Between an earthed crank and a live contact rod we need a link that moves the contact and insulates it: 145 kV in service, 650 kV impulse. It works in SF6 that carries the products of the arc.

- **Pins:** 12 mm at both ends, 510 mm apart, in bushes 14 mm outside and 12 mm long.
- **Forks:** both gaps are 14.6 mm. The contact rod's fork has its floor 22 mm beyond the pin.
- **Motion:** 120 mm along the axis. The crank's pin rises 16 mm at mid-stroke and returns to the axis.
- **Baffle:** 250 mm from the live pin when closed, the link passes a slot 41 mm high and 16 wide, centred 3 mm above the axis.
- **Load:** the opening spring's 12.5 kN is shared by three poles through equal levers, so allow 12.5/3 = 4.2 kN, pull or push.

The crank's end is assembled by hand through a small opening. Yearly need: 600.

Metal is ruled out by the voltage, so I route the link from G10 glass-epoxy plate. Spent gas attacks glass fibre, and the cut edges expose it. An epoxy coat therefore seals everything except the two bush seats.

**Section 32 x 14 mm.** The thickness leaves 0.3 mm each side in the forks. The height leaves about 1.5 mm in the baffle's slot, both at rest and when the link rises at mid-stroke.

**Pull.** The eyes are weakest: (32 - 14) x 14 mm, less the chamfers, is about 244 mm², so 4,200/244 = 17 MPa.

**Push.** With a modulus of 18 GPa and the chamfers taken off, the link buckles in its swinging plane at π² x 18,000 x 36,300/510² = 25 kN. Across its thickness it would hold 4.8 kN even if the forks gave it no support.

**Ends.** They are round, with a 16 mm radius, and so clear the fork's floor by 6 mm. Chamfers of 2 mm on both faces lead them into the forks, which helps whoever fits the link by hand.

The part in FreeCAD (millimetres):

```python
"""Pull rod. An epoxy coat seals its cut edges against the arc's products; the chamfers lead its eyes into the forks."""

import FreeCAD as App
import Part
from FreeCAD import Vector
from math import cos, hypot, radians, sin


def polar(r, angle, centre=(0, 0)):
    return centre[0] + r * cos(radians(angle)), centre[1] + r * sin(radians(angle))


TANK_Z = 2500
ROD_EYE_Y = -310
ROD_R = 18
PULL_ROD_T = 14
EYE_BUSH_D = 14
PULL_ROD_LEAD = 2
CRANK_R = 120
SWING = 60
SHAFT_Y = -880
SHAFT_Z = TANK_Z - CRANK_R * cos(radians(SWING / 2))
CRANK_ANGLE = 90 - SWING / 2
CRANK_PIN = polar(CRANK_R, CRANK_ANGLE, (SHAFT_Y, SHAFT_Z))
PULL_ROD_L = hypot(ROD_EYE_Y - CRANK_PIN[0], TANK_Z - CRANK_PIN[1])


def slot(a, b, w):
    along = (b - a).normalize() * (w / 2)
    side = Vector(-along.y, along.x, 0)
    outline = [
        Part.LineSegment(a - side, b - side),
        Part.Arc(b - side, b + along, b + side),
        Part.LineSegment(b + side, a + side),
        Part.Arc(a + side, a - along, a - side),
    ]
    return Part.Face(Part.Wire([c.toShape() for c in outline]))


def drill(shape, d, z0, z1, points):
    holes = [Part.makeCylinder(d / 2, z1 - z0, Vector(x, y, z0)) for x, y in points]
    return shape.cut(holes)


profile = slot(Vector(0, 0, -PULL_ROD_T / 2), Vector(PULL_ROD_L, 0, -PULL_ROD_T / 2), 2 * ROD_R - 4)
piece = profile.extrude(Vector(0, 0, PULL_ROD_T))
rims = [e for e in piece.Edges if abs(abs(e.CenterOfMass.z) - PULL_ROD_T / 2) < 1e-3]
piece = piece.makeChamfer(PULL_ROD_LEAD, rims)
piece = drill(piece, EYE_BUSH_D, -PULL_ROD_T / 2, PULL_ROD_T / 2, [(0, 0), (PULL_ROD_L, 0)])

result = piece
Part.show(result)
```
